This part holds the two ball bearings of a rover's drive wheel, inside the wheel itself. Each rover has two, so 120 a year.

Datum: the face it is mounted on, z outward along the axle. The bearings are 25 × 37 × 7 mm, with their middles at z = 5 and 15.5. From the mounting face a ring 36.98 mm across stands 1.5 mm high; it should centre your part and stop the inner bearing. Four M4 screws come through at x = ±23.5, y = ±13; their heads are 7 mm across.

The wheel turns around it with a 64 mm bore, and its disc closes the space at z = 21. The inner rings are 28.8 mm across and turn with the axle.

Wheel load is 250 N at z = 6. In a skid, 200 N acts along the axle at the floor, 76 mm below, and puts up to 1.7 kN on one bearing. The outer rings need a little end float.

Both bearings must share one axis, so they get one straight bore, cut in a single chucking. The part is turned from 6061-T6 bar.

The bore is 37.01 mm, a sliding seat for outer rings that stand still. It runs 19.1 mm deep: the second bearing ends at 19, which leaves 0.1 mm of float. The mounting face's ring enters the same bore, so the seat also centres the housing.

A lip with a 34 mm opening closes the far end. It holds the outer ring and clears the 28.8 mm inner ring. It is 1.2 mm thick: the skid's 200 N shears it at 200 / (π × 37 × 1.2) = 1.4 N/mm².

The nose is 45 mm across, which leaves 4 mm of wall round the bearings and just clears the screw heads. It ends at z = 20.3, 0.7 mm short of the disc. The flange is 61 mm across and 3 mm thick, with 1.5 mm to the turning wheel all round.

CAD program (build123d, mm):

```python
"""Axle housing.

z is the station along the axle, outward from the rover's middle: the mounting face, the brief's z = 0, lies at z = 234 here.
"""

from build123d import *

M4_CLEAR = 4.5
MOUNT_PITCH = (47, 26)
MOUNT_D = 61
MOUNT_FACE = 234
CENTRING_L = 1.5
HOUSING_FLANGE_T, NOSE_D, NOSE_END, LIP_D = 3, 45, 254.3, 34
BEARING_D = 37
BEARING_W = 7
BEARING_AT, END_FLOAT = (MOUNT_FACE + CENTRING_L, 246), 0.1
BEARING_SEAT_D = BEARING_D + 0.01
JOURNAL_END = BEARING_AT[1] + BEARING_W
LEAD_IN = 0.5


def turned(outline):
    """The half section of a round piece, from (diameter, z) corners."""
    with BuildSketch(Plane.XZ) as section:
        Polygon(*[(d / 2, z) for d, z in outline], align=None)
    return section.sketch


def mount_screws():
    return GridLocations(*MOUNT_PITCH, 2, 2)


def housing_outline():
    """Outside and inside, as (diameter, station) from the flange to the nose."""
    step, floor, c = MOUNT_FACE + HOUSING_FLANGE_T, JOURNAL_END + END_FLOAT, LEAD_IN
    outside = [(MOUNT_D - 2 * c, MOUNT_FACE), (MOUNT_D, MOUNT_FACE + c), (MOUNT_D, step), (NOSE_D, step), (NOSE_D, NOSE_END - c), (NOSE_D - 2 * c, NOSE_END)]
    inside = [(BEARING_SEAT_D + 0.6, MOUNT_FACE), (BEARING_SEAT_D, MOUNT_FACE + 0.3), (BEARING_SEAT_D, floor), (LIP_D, floor), (LIP_D, NOSE_END)]
    return outside, inside


# Carries both wheel bearings in one bore, inside the wheel
outside, inside = housing_outline()
with BuildPart() as part:
    revolve(turned(outside + inside[::-1]), Axis.Z)
    with Locations((0, 0, MOUNT_FACE)), mount_screws():
        Hole(M4_CLEAR / 2)

result = part.part
```
